- Holds a bundle of wires still inside a robot's shoulder, just before the bundle enters a turning joint. The wires twist beyond this point and mustn't slip or chafe here.
- Datum: the middle of the part.
- Two posts with M3 threads stand at x = ±38.1. They are hexagons, 5 across flats, and end at the same height.
- The bundle is 11 across, has thin PTFE insulation and crosses at x = 0, square to the line between the posts.
- It is fastened with an ordinary cable tie, 2.5 wide.
- The arm starts and stops all day, so nothing may work loose.
- 1,500 a year.

Two posts and a bundle between them call for a flat strip. It is 10 wide and 2 thick, with round ends about the two 3.4 screw holes, 86 long in all.

The tie passes down through one slot and up through the next. The slots are 7 apart, closer than the bundle's 11, so the tie pulls the wires down onto the strip as it closes. Each is 5 x 2.4, which leaves 2.5 of metal at either edge. There are four slots; the outer two are spare.

The outline is laser cut from stainless 304 sheet, which needs no tool. A cut edge would bite through thin PTFE in time, so the bar is tumbled and then coated with nylon powder, 0.2 thick. That leaves the slots 4.6 x 2, still wide enough for the tie. The coating also gives the tie some grip. It must stay off the screws' seats, though: nylon creeps under a screw head, and the screw would then work loose. So the two screw holes are plugged before coating, and both faces are masked 8 across round each, which leaves bare steel between head and post.

The model, in CadQuery, is the bare steel, with the coating and its masks in a note:

```python
"""Large tie bar. The origin is the middle of the face that lies on the posts, half the thickness from the part's middle."""

import math
import cadquery as cq

CLEARANCE = {3: 3.4, 4: 4.5, 5: 5.5, 6: 6.6, 8: 9}
TIE_BAR_T, TIE_BAR_WIDTH, TIE_SLOT, TIE_SLOT_PITCH = 2, 10, (5, 2.4), 7
STANDOFF_ANGLES = (90, 210, 330)

brake = (80, 23, 25, 14)  # outside, length, screw length, hub length
standoff_circle = brake[0] + 8


def polar(circle, angles):
    return [(circle / 2 * math.cos(math.radians(a)), circle / 2 * math.sin(math.radians(a))) for a in angles]


standoff_places = polar(standoff_circle, STANDOFF_ANGLES)
tie_bar_span = 2 * standoff_places[2][0]

# Drawn in bare steel. It is tumbled, then coated with 0.2 of nylon, with the screw holes plugged and both faces masked 8 across round them.
bar = (
    cq.Workplane("XY")
    .slot2D(tie_bar_span + TIE_BAR_WIDTH, TIE_BAR_WIDTH)
    .rarray(tie_bar_span, 1, 2, 1)
    .circle(CLEARANCE[3] / 2)
    .rarray(TIE_SLOT_PITCH, 1, 4, 1)
    .slot2D(*TIE_SLOT, angle=90)
    .extrude(TIE_BAR_T)
)

result = bar
```
